Behind the seam between an unmanned aircraft's pod shells and its removable belly cover runs a frame that stiffens the shells' lower edge, holds the cover and carries the front of the battery tray. Measured from the seam's height and the frame's front end, the pod at its widest line, 51 to 55 mm above the seam, is about 125 mm wide at the front and 256 mm wide at 348 mm aft, where the landing-gear block takes over; its skins are 1.4 mm thick, and the tray's flat underside lies 9 mm below the seam from 108 mm aft. The tray is 4 mm plywood, bonded to its bearers, with an unbroken strip 20 mm wide across it under the batteries' centre. It holds 10 kg of batteries centred 263 mm aft, which is 300 N at 3 g, and also rests on the gear block at 380 mm; the belly must stay open for access, and the yearly need is 60 frames.

This piece follows a doubly curved shell and carries bosses that point several ways, so I sinter it in PA12 and bond it in. The band is 2.5 mm thick and runs from 14 mm below the seam to 10 mm above it, so it backs both the shell and the cover. A 3 mm flange along its top turns inward and stiffens the edge.

One bearer, 8 mm wide and 11 mm deep, crosses the pod right under the batteries' centre. If it takes half the load, it sees 150 N × 220 mm / 8 / 161 mm³ = 26 MPa, which PA12 bears. Alone it would sag 5 × 150 N × (220 mm)³ / (384 × 1700 MPa × 887 mm⁴) = 14 mm, onto the cover 4.6 mm below. Bonded to the tray's 20 mm strip, with the plywood at 8000 MPa, it is six times as stiff and sags 2.3 mm, so the tray must be glued to it along its whole length. A second bearer, 173 mm aft, is left only as stubs beyond 62 mm from the middle, because the floor is open between them. The cover is held here by five screws in heat-set M3 inserts: two in each side, and one in the closed floor at the nose. Their bosses are 9 mm across.

CAD program (CadQuery, mm):

```python
"""Front belly frame.

X runs to the left, Y aft and Z up; the frame's front end lies at y = -598, and the seam at z = 197.
"""

import math
import cadquery as cq

POD_WALL = 1.4
BOND = 0.1  # glue line
POD = [
    (-649, 3, 245, 251, 248, 2, 2),
    (-646, 16, 235, 262, 248, 2, 2.1),
    (-634, 35, 220, 279, 248, 2.1, 2.3),
    (-600, 62, 200, 303, 248, 2.2, 2.7),
    (-550, 85, 184, 326, 248, 2.3, 3.3),
    (-480, 106, 174, 349, 249, 2.5, 4),
    (-380, 122, 171, 372, 250, 2.7, 4.7),
    (-250, 128, 171, 393, 252, 2.8, 5),
    (-100, 128, 171, 411, 255, 3, 5),
    (50, 127, 171, 411, 258, 3, 5),
    (150, 121, 173, 401, 264, 3, 4.8),
    (250, 108, 183, 384, 273, 2.9, 4),
    (350, 82, 208, 362, 287, 2.5, 3.1),
    (420, 55, 241, 346, 297, 2.1, 2.3),
    (460, 36, 265, 337, 301, 2, 2),
]
POD_DRAFT = 0.03  # its roof falls from the middle seam
FRAME_WALL, FRAME_LOW, FRAME_TOP, FLANGE = 2.5, 183, 207, 3  # frames behind the belly seam
FRONT_FRAME_Y = (-598, -250)
BAY_OPENING = [(45, -560), (72, -520), (87, -480), (104, -380), (110, -250), (110, 20), (102, 140)]
SIDE_SCREW_Z, SIDE_SCREW_Y = 190, (-499, -374, -243, -130, 2, 114)
BELLY_SCREWS = ((0, -570), (48, -233), (68, -124), (54, 122))
TRAY_Z, BEARER, BEARER_Y = 188, (8, 11), (-425, -335, -218)
INSERTS = {3: 5, 6: 8}


def eased(rows, count):
    """Rows at even steps along curves that pass through the given ones without overshooting them."""
    steps = [math.hypot(b[0] - a[0], max(abs(v - u) for u, v in zip(a[1:4], b[1:4]))) for a, b in zip(rows, rows[1:])]
    rates = [[(v - u) / h for u, v in zip(a, b)] for a, b, h in zip(rows, rows[1:], steps)]
    slopes = [rates[0], *([2 * p * q / (p + q) if p * q > 0 else 0 for p, q in zip(a, b)] for a, b in zip(rates, rates[1:])), rates[-1]]
    out = []
    for i in range(count):
        s, k = i * sum(steps) / (count - 1), 0
        while k < len(steps) - 1 and s > steps[k]:
            s, k = s - steps[k], k + 1
        t, h = s / steps[k], steps[k]
        out.append([(1 + 2 * t) * (1 - t) ** 2 * a + t * (1 - t) ** 2 * h * p + t * t * (3 - 2 * t) * b + t * t * (t - 1) * h * q
                    for a, b, p, q in zip(rows[k], rows[k + 1], slopes[k], slopes[k + 1])])
    return out


def hull_point(row, angle, ridge):
    y, half, bottom, top, mid, above, below = row
    c, s = math.cos(angle), math.sin(angle)
    high, n = (top - mid, above) if s > 0 else (mid - bottom, below)
    r = (abs(c) ** n + abs(s) ** n) ** (-1 / n)
    return cq.Vector(half * r * c, y, mid + high * r * s - ridge * (above - 2) * half * r * abs(c) * max(s, 0))


def hull(rows, wall=0.0, count=36, around=36, ridge=0.0):
    """A smooth body along Y through rows; with wall, the room inside it. A room runs on past a wide end."""
    rows = eased(rows, count)
    grid = [[hull_point(row, 2 * math.pi * k / around, ridge) for k in range(around)] for row in rows]
    rings = []
    for i, ring in enumerate(grid):
        before, after = grid[max(i - 1, 0)], grid[min(i + 1, count - 1)]
        points = [p - (after[k] - before[k]).cross(ring[(k + 1) % around] - ring[k - 1]).normalized() * wall for k, p in enumerate(ring)]
        if wall and i in (0, count - 1):
            inward = 1 if i == 0 else -1
            if rows[i][1] < 5:
                points = [p + cq.Vector(0, inward * wall, 0) for p in ring]
            else:
                ways = [a - b for a, b in zip(after, before)]
                points = [p + way * ((rows[i][0] - inward * 0.5 - p.y) / way.y) for p, way in zip(points, ways)]
        edge = cq.Edge.makeSpline(points, periodic=True, parameters=list(range(around + 1)))
        rings.append(cq.Wire.assembleEdges([edge]))
    return cq.Solid.makeLoft(rings)


def pod(wall=0.0):
    return hull(POD, wall, 44, 40, POD_DRAFT)


def box(x0, x1, y0, y1, z0, z1):
    return cq.Workplane("XY", origin=(x0, y0, z0)).box(x1 - x0, y1 - y0, z1 - z0, centered=False)


def post(d, z0, z1, place):
    """A cylinder on the z axis of a place."""
    return cq.Workplane(place).workplane(offset=min(z0, z1)).circle(d / 2).extrude(abs(z1 - z0))


def both_sides(points):
    return [*points, *((-x, y) for x, y in points[::-1])]


def on_pod(skin, point, way):
    """The point on the pod's skin that a ray from point meets first, and the way out of the skin there."""
    start, way = cq.Vector(*point), cq.Vector(*way)
    inside = cq.Edge.makeLine(start, start + way * 300).intersect(skin)
    hit = min((v.Center() for v in inside.Vertices()), key=lambda p: (p - start).Length)
    side = max(skin.Faces(), key=lambda f: f.Area())
    normal = side.normalAt(hit)
    return hit, normal if normal.dot(way) < 0 else normal * -1


def cover_screws(y0, y1):
    """The places of the front belly screw and of the side screws, z pointing out."""
    skin = pod()
    x, y = BELLY_SCREWS[0]
    hit, out = on_pod(skin, (x, y, 0), (0, 0, 1))
    places = [cq.Plane(origin=hit, normal=out)]
    for y in SIDE_SCREW_Y:
        if y0 < y < y1:
            hit, out = on_pod(skin, (300, y, SIDE_SCREW_Z), (-1, 0, 0))
            for side in (1, -1):
                places.append(cq.Plane(origin=(side * hit.x, hit.y, hit.z), normal=(side * out.x, out.y, out.z)))
    return places


LINING = POD_WALL + 1.5 * BOND  # frames lie this far under the pod's skin


def insert_hole(d, top, place, below=3):
    """For a heat-set insert whose face lies at `top` on the place's z axis."""
    return post(d + 1, top + 3, top - INSERTS[d] - below, place)


def belly_frame(y0, y1):
    """A band behind the belly seam with a flange on top, a boss for each cover screw, and bearers under the battery tray."""
    room = cq.Workplane(obj=pod(LINING + FRAME_WALL)).intersect(box(-200, 200, y0 - 1, y1 + 1, 0, FRAME_TOP - FLANGE))
    opening = (
        cq.Workplane("XY", origin=(0, 0, FRAME_TOP - FLANGE - 1))
        .polyline(both_sides(BAY_OPENING))
        .close()
        .extrude(FLANGE + 2)
    )
    frame = box(-200, 200, y0, y1, FRAME_LOW, FRAME_TOP).cut(room).cut(opening)
    for y in BEARER_Y:
        if y0 < y < y1:
            frame = frame.union(box(-200, 200, y - BEARER[0] / 2, y + BEARER[0] / 2, TRAY_Z - BEARER[1], TRAY_Z))
    places = cover_screws(y0, y1)
    for place in places:
        frame = frame.union(post(9, -1, -9, place))
    frame = frame.intersect(cq.Workplane(obj=pod(LINING)))
    for place in places:
        frame = frame.cut(insert_hole(3, -LINING, place))
    return frame


window = (
    cq.Workplane("XY", origin=(0, BELLY_SCREWS[0][1] + 120, 0))
    .box(124, 200, FRAME_TOP - FLANGE - 1, centered=(True, True, False))
    .edges("|Z")
    .fillet(30)
)

result = belly_frame(*FRONT_FRAME_Y).cut(window)
```
